- Joins two drives at the top of a robot's arm, left and right: the shoulder's roll drive and the one that twists the upper arm.
- Datum: roll axis along y, arm axis along -z, crossing at the origin.
- Roll output: face at y = 34 mm, pilot 30 mm, eight M4 on a 46 mm circle from 22.5°, a 3 mm dowel at x = 23. The fixed part behind it ends at y = 33, within 42 mm of the roll axis except for a neck, 58 mm thick, that runs to the torso. The arm rolls from 5° inward to 165° outward.
- Twist drive: 62 mm across, 63 mm long, standing upward from z = -116; 47 mm spigot, six M2.5 on a 55 mm circle from 30°. The next link turns at z = -122.
- A 3.2 mm cable runs from the roll axis to a socket on the twist drive's +y side, at z = -64; the drive's opening for the plug is 16 mm wide, with 3.5 mm of height under the board.
- A cover screws on at y = 38, x = ±10, z = -84, M2.5. Covers leave room to y = 49 above z = -66, narrowing to y = 44 at z = -121.
- Load: 35 N m at the roll axis in any direction, 70 N m at peak.
- 100 a year.

The load can bend this link either way while a drive fills its middle, so I put a closed sleeve round the twist drive and a thick foot on the roll output. Both are milled from one block of 7075 and anodised.

The sleeve has a 63 mm bore and a 2.5 mm wall, and ends in a 5 mm ring that takes the drive's screws, 1 mm clear of the next link. On the foot's side it has a flat pad at y = 38 for the cover.

The foot is 12 mm thick and 44 mm wide below its 58 mm disc. A groove 7 mm wide and 4 mm deep takes the cable down to a window at the socket. The window is 16 mm wide and 11 mm high with round ends, so a plug 3.5 mm high must be no wider than 12.5 mm to pass it. Across the two lower screws, the groove and the counterbores leave 44 - 7 - 2 × 8 = 21 mm of full thickness: 35,000 / (21 × 12² / 6) = 69 MPa, or 139 MPa at peak, with no help counted from the output behind. That is under half of what 7075-T6 yields at. The foot overlaps the sleeve by 14 mm.

Apart from the dowel's hole the shape is symmetrical about x = 0, and the dowel lies at x = 23 in both arms, so one part serves both.

The part in CadQuery (millimetres):

```python
"""Upper link."""

import cadquery as cq

ARM_SEAM = -121
LEAD_IN = 0.5
CLEAR = {2.5: 2.9, 4: 4.5}
SINK = {2.5: 5.2, 4: 8}
PLUG_WAY = 16

# roll drive, whose output carries the foot
S17_HUB, S17_PILOT, S17_BORE = 7, 30, 12
S17_OUT_BOLT, S17_OUT_PCD, S17_OUT_BOLTS = 4, 46, 8
S17_FOOT = 7  # thickness of the driven link
S17_DOWEL = 3

# upper arm's drive, inside the sleeve
S14_D = 62
S14_BOLT, S14_PCD, S14_BOLTS = 2.5, 55, 6  # mounting screws: thread, circle, number
S14_RING, S14_SEAT = 5, 47  # thickness of the link's ring, and its bore
S14_BOARD_Z = -54

ROLL_FACE = 27
SHOULDER_SCREWS = [(-10, -84), (10, -84)]
UPPER_LINK_Y = 38
UPPER_FOOT = 12
SLEEVE_D, SLEEVE_BORE, SLEEVE_TOP = S14_D + 6, S14_D + 1, -52
UPPER_SOCKET_Z = ARM_SEAM + S14_RING - S14_BOARD_Z - 1.7


def make_upper_link():
    """A closed sleeve round the upper arm's drive, on a thick foot at the roll drive's output."""
    face, seat_z, hw = ROLL_FACE + S17_HUB, ARM_SEAM + S14_RING, 22
    back = face + UPPER_FOOT
    socket_floor = SLEEVE_BORE / 2 - 4

    # the inside corners are rounded for the cutter
    sleeve = (
        cq.Workplane("XY", origin=(0, 0, ARM_SEAM))
        .circle(SLEEVE_D / 2)
        .extrude(SLEEVE_TOP - ARM_SEAM)
        .moveTo(0, UPPER_LINK_Y / 2)
        .rect(2 * hw, UPPER_LINK_Y)
        .extrude(SLEEVE_TOP - ARM_SEAM)
        .edges("|Z")
        .filter(lambda e: 1 < e.Center().y < UPPER_LINK_Y - 1)
        .fillet(9)
    )
    foot_end = SLEEVE_TOP - 14
    foot = (
        cq.Workplane("XZ", origin=(0, face, 0))
        .circle(29)
        .extrude(-UPPER_FOOT)
        .moveTo(0, foot_end / 2)
        .rect(2 * hw, -foot_end)
        .extrude(-UPPER_FOOT)
        .edges("|Y")
        .filter(lambda e: foot_end + 1 < e.Center().z < -1)
        .fillet(20)
    )
    link = sleeve.union(foot)

    link = link.copyWorkplane(cq.Workplane("XY", origin=(0, 0, SLEEVE_TOP))).hole(SLEEVE_BORE, SLEEVE_TOP - seat_z)

    # pilot with its lead-in, cable bore, dowel and screw holes at the roll drive's output
    inside = cq.Workplane("XZ", origin=(0, face, 0))
    outside = cq.Workplane("ZX", origin=(0, back, 0))
    r = S17_PILOT / 2 + 0.5
    link = (
        link.copyWorkplane(inside)
        .cboreHole(S17_BORE + 2, S17_PILOT, 2.5, UPPER_FOOT)
        .edges(cq.selectors.BoxSelector((-r, face - 0.1, -r), (r, face + 0.1, r), boundingbox=True))
        .chamfer(LEAD_IN)
    )
    link = (
        link.copyWorkplane(outside)
        .polarArray(S17_OUT_PCD / 2, 180 / S17_OUT_BOLTS, 360, S17_OUT_BOLTS)
        .cboreHole(CLEAR[S17_OUT_BOLT], SINK[S17_OUT_BOLT], UPPER_FOOT - 7, UPPER_FOOT)
    )
    link = link.copyWorkplane(inside).pushPoints([(S17_OUT_PCD / 2, 0)]).hole(S17_DOWEL + 0.1, S17_FOOT)

    # seat with its lead-in and screw holes for the upper arm's drive
    r = S14_SEAT / 2 + 0.5
    link = (
        link.copyWorkplane(cq.Workplane("XY", origin=(0, 0, seat_z)))
        .hole(S14_SEAT, S14_RING)
        .edges(cq.selectors.BoxSelector((-r, -r, seat_z - 0.1), (r, r, seat_z + 0.1), boundingbox=True))
        .chamfer(LEAD_IN)
    )
    below = cq.Workplane(cq.Plane(origin=(0, 0, ARM_SEAM), xDir=(1, 0, 0), normal=(0, 0, -1)))
    link = (
        link.copyWorkplane(below)
        .polarArray(S14_PCD / 2, 180 / S14_BOLTS, 360, S14_BOLTS)
        .cboreHole(CLEAR[S14_BOLT], SINK[S14_BOLT], S14_BOLT, S14_RING)
    )

    link = (
        link.copyWorkplane(cq.Workplane("XZ", origin=(0, socket_floor, 0)))
        .pushPoints(SHOULDER_SCREWS)
        .hole(2.5, UPPER_LINK_Y - socket_floor)
    )

    # cable way
    link = (
        link.copyWorkplane(outside)
        .pushPoints([(UPPER_SOCKET_Z / 2, 0)])
        .slot2D(-UPPER_SOCKET_Z + 7, 7)
        .cutBlind(-4)
    )
    link = (
        link.copyWorkplane(outside)
        .pushPoints([(UPPER_SOCKET_Z + 2, 0)])
        .slot2D(PLUG_WAY, 11, 90)
        .cutBlind(socket_floor - back)
    )
    return link


result = make_upper_link()
```
